This body carries two telescopes on sliding arms, spaced by a knob. Datum: its middle; x sideways, y toward the wearer, z up. 30,000 a year.

- The arms slide along x, one over the other, within y −5.3 to 5.5 and z −2.4 to 2.3. Springs press the upper one forward to y −4.4, above z 1.55, and the lower one back to y 5.5. Before y −4.4 the lower arm stays under z 1.4, but for a rail at its −x end that rises to z 2.3 and comes up to 2.5 mm into that mouth.
- Knob on the z axis: 7.2 mm journal down to z 2.3, 4.4 mm spigot below. An 11.2 mm skirt starts at z 5.9. Its dog, at 35 to 75°, radius 4.7 to 5.55, hangs to z 3.9. It must stop after 55° counter-clockwise and 220° clockwise, seen from above.
- A 5.8 mm coil spring bears underneath.
- Two links, 4.6 mm apart with R3.4 ends, hold it on an M2 pivot at y 11.6, z 1.8. Stubs between them, 3.6 mm wide, along z at rest and starting 3.6 mm below the pivot, end the downward tilt at 12°.
- Load: 5 N, 40 mm from the pivot.

I mould the body in PA6 with 30% glass, as a 31 mm sleeve with 1 mm walls. Cores pulled from both ends need draft, and 0.6° over 15.5 mm opens the bore by 0.16 mm a side at each mouth. Arms guided by those walls would yaw. So straight lands, 1.7 mm wide, stand 0.1 mm out in the corners and do the guiding, with a ledge under the roof for the upper arm.

On top, a 9.1 mm boss guides the journal. A rib on it, from 130 to 175°, meets the dog at both ends of the stroke. Below, a cup with a 6.4 mm bore keeps the coil spring centred.

Behind the sleeve stands a 4.6 mm lug for the links. Its neck is 4.35 mm high, and 5 × 40 = 200 N mm bends it to about 14 MPa. The neck's underside is set where the stubs arrive at 12° of downward tilt, and so makes that stop.

The part in FreeCAD (millimetres):

```python
"""Housing."""

import math
import FreeCAD as App
import Part
from FreeCAD import Vector

DRAFT = 0.6
SLOPE = math.tan(math.radians(DRAFT))
LINK_R = 3.4
LUG_W = 4.6
LINK_LEAN = 15
WAIST = 3.6
STUB_PLAY = 0.2
PIVOT_HOLE = 2.2
FLIP_RANGE = (-12, 133)
DECLINE = 15
HOUSING_L, HOUSING_W, HOUSING_H, HOUSING_WALL = 31, 13.2, 7, 1
TILT_Y, TILT_Z, NECK_TOP = 11.6, 1.8, 1.2
BOSS_D, SKIRT_Z, SKIRT_GAP = 9.1, 5.9, 0.4  # the knob's skirt stands clear of the housing's boss
DOG_AT = 35
DOG_ARC = 40
CUP_D, CUP_BORE, CUP_H = 8.4, 6.4, 2.4
SLIDE_PLAY, RAIL_W, STRIP_T = 0.1, 0.8, 0.9
LAND_W, LAND_H = 1.7, 0.1  # the sleeve's lands, which have no draft
STROKE_IN, STROKE_OUT = 2.5, 10  # pupil distance 45 to 70
MODULE = 0.4
TEETH = 13
SKIRT_D = 11.2
JOURNAL_D = 7.2
SPIGOT_D = 4.4
TURN_PLAY = 0.25
SLEEVE_W, SLEEVE_H = HOUSING_W - 2 * HOUSING_WALL, HOUSING_H - 2 * HOUSING_WALL
GUIDE_Y, GUIDE_Z = SLEEVE_W / 2 - LAND_H, LAND_H - SLEEVE_H / 2  # faces of the side and floor lands
ARM_TOP, ARM_HALF = SLEEVE_H / 2 - 2 * SLIDE_PLAY, GUIDE_Y - 2 * SLIDE_PLAY
ARM_MID = (ARM_TOP + GUIDE_Z) / 2
LEDGE_Y = RAIL_W + SLIDE_PLAY - ARM_HALF  # the land that guides the upper arm
PITCH_R = MODULE * TEETH / 2
RACK_DEEP = ARM_TOP - ARM_MID - STRIP_T
FEED = math.radians(PITCH_R)  # an arm's travel for one degree of the knob
KNOB_RANGE = (-STROKE_IN / FEED, STROKE_OUT / FEED)


def taper(z, d, height, way=1):
    """A drafted boss on the z axis, d across at z; a negative height goes down, and way -1 widens it, for a bore."""
    return Part.makeCone(
        d / 2, d / 2 - way * abs(height) * SLOPE, abs(height), Vector(0, 0, z), Vector(0, 0, height)
    )


def outline(width, low, middle, high, way=1):
    """Corners (across, along) of a drafted outline, width across at the middle; way -1 widens it toward its ends."""
    side = [(width / 2 - way * abs(t - middle) * SLOPE, t) for t in (low, middle, high)]
    return side + [(-u, t) for u, t in reversed(side)]


def prism(points, direction):
    """A closed polygon, extruded."""
    return Part.Face(Part.makePolygon(points + points[:1])).extrude(direction)


def stub_corner(angle):
    """How far the corner of a link's stub lies beside its pivot, when the link leans away by that angle."""
    return WAIST / 2 * math.cos(math.radians(angle)) - (LINK_R + STUB_PLAY) * math.sin(math.radians(angle))


def land(width, height, z):
    """A block as long as the sleeve, centred on the x axis, with its underside at z."""
    return Part.makeBox(2 * HOUSING_L, width, height, Vector(-HOUSING_L, -width / 2, z))


def sleeve():
    """The housing's bore. It is drafted toward both mouths, but for straight lands in its corners, which guide the arms."""
    rack_z = RACK_DEEP + SLIDE_PLAY
    lands = land(2 * GUIDE_Y, HOUSING_H, GUIDE_Z).multiFuse(
        [
            land(2 * (GUIDE_Y - LAND_W), HOUSING_H, -HOUSING_H / 2),
            land(HOUSING_W, 2 * rack_z, -rack_z),
        ]
    )
    ledge = Part.makeBox(
        2 * HOUSING_L, 2, 2, Vector(STROKE_IN + 3 * SLIDE_PLAY - HOUSING_L / 2, LEDGE_Y - 2, rack_z)
    )
    plan = prism(
        [Vector(x, y, -HOUSING_H) for y, x in outline(SLEEVE_W, -HOUSING_L, 0, HOUSING_L, -1)],
        Vector(0, 0, 2 * HOUSING_H),
    )
    side = prism(
        [Vector(x, -HOUSING_W, z) for z, x in outline(SLEEVE_H, -HOUSING_L, 0, HOUSING_L, -1)],
        Vector(0, 2 * HOUSING_W, 0),
    )
    return plan.common(side).common(lands).cut(ledge).removeSplitter()


def sector(inner, low, high, start, end):
    """Part of a ring under the knob's skirt, from one angle to the other."""
    outer = SKIRT_D / 2 - 0.05
    corners = [(inner, low), (outer, low), (outer, high), (inner, high), (inner, low)]
    face = Part.Face(Part.makePolygon([Vector(x, 0, z) for x, z in corners]))
    ring = face.revolve(Vector(0, 0, 0), Vector(0, 0, 1), end - start)
    return ring.rotated(Vector(0, 0, 0), Vector(0, 0, 1), start)


def make_lug():
    """The lug that carries the tilt pivot, with its neck."""
    under = stub_corner(FLIP_RANGE[0] + 90 + LINK_LEAN - DECLINE)  # the neck's underside ends the downward tilt
    pivot = Vector(-LUG_W / 2, TILT_Y, TILT_Z)
    neck = Part.makeBox(
        LUG_W,
        TILT_Y - HOUSING_W / 2 + 0.5,
        NECK_TOP - under,
        Vector(-LUG_W / 2, HOUSING_W / 2 - 0.5, TILT_Z + under),
    )
    lug = Part.makeCylinder(LINK_R, LUG_W, pivot, Vector(1, 0, 0)).fuse(neck)
    return lug.cut(Part.makeCylinder(PIVOT_HOLE / 2, LUG_W, pivot, Vector(1, 0, 0)))


def make_housing():
    top = HOUSING_H / 2
    front = prism(
        [Vector(x, -HOUSING_W, z) for x, z in outline(HOUSING_L, -top, TILT_Z, top)],
        Vector(0, 2 * HOUSING_W, 0),
    )
    side = prism(
        [Vector(-HOUSING_L, y, z) for y, z in outline(HOUSING_W + 0.1, -top, TILT_Z, top)],
        Vector(2 * HOUSING_L, 0, 0),
    )
    body = front.common(side).removeSplitter()
    rims = [e for e in body.Edges if abs(abs(e.CenterOfMass.z) - top) < 1e-4]
    body = body.makeFillet(0.5, rims)
    body = body.multiFuse(
        [
            taper(top, BOSS_D, SKIRT_Z - SKIRT_GAP - top),
            taper(-top, CUP_D, -CUP_H),
            sector(
                JOURNAL_D / 2,
                top,
                SKIRT_Z - SKIRT_GAP,
                DOG_AT + DOG_ARC - KNOB_RANGE[0],
                DOG_AT + 360 - KNOB_RANGE[1],
            ),
            make_lug(),
        ]
    ).removeSplitter()
    body = body.cut(taper(-top, CUP_BORE, -CUP_H, -1))
    body = body.cut(sleeve())
    body = body.cut(taper(ARM_TOP, JOURNAL_D + TURN_PLAY, HOUSING_H, -1))
    body = body.cut(taper(-ARM_TOP, SPIGOT_D + TURN_PLAY + 0.05, -HOUSING_H, -1))
    return body.removeSplitter()


result = make_housing()
Part.show(result)
```
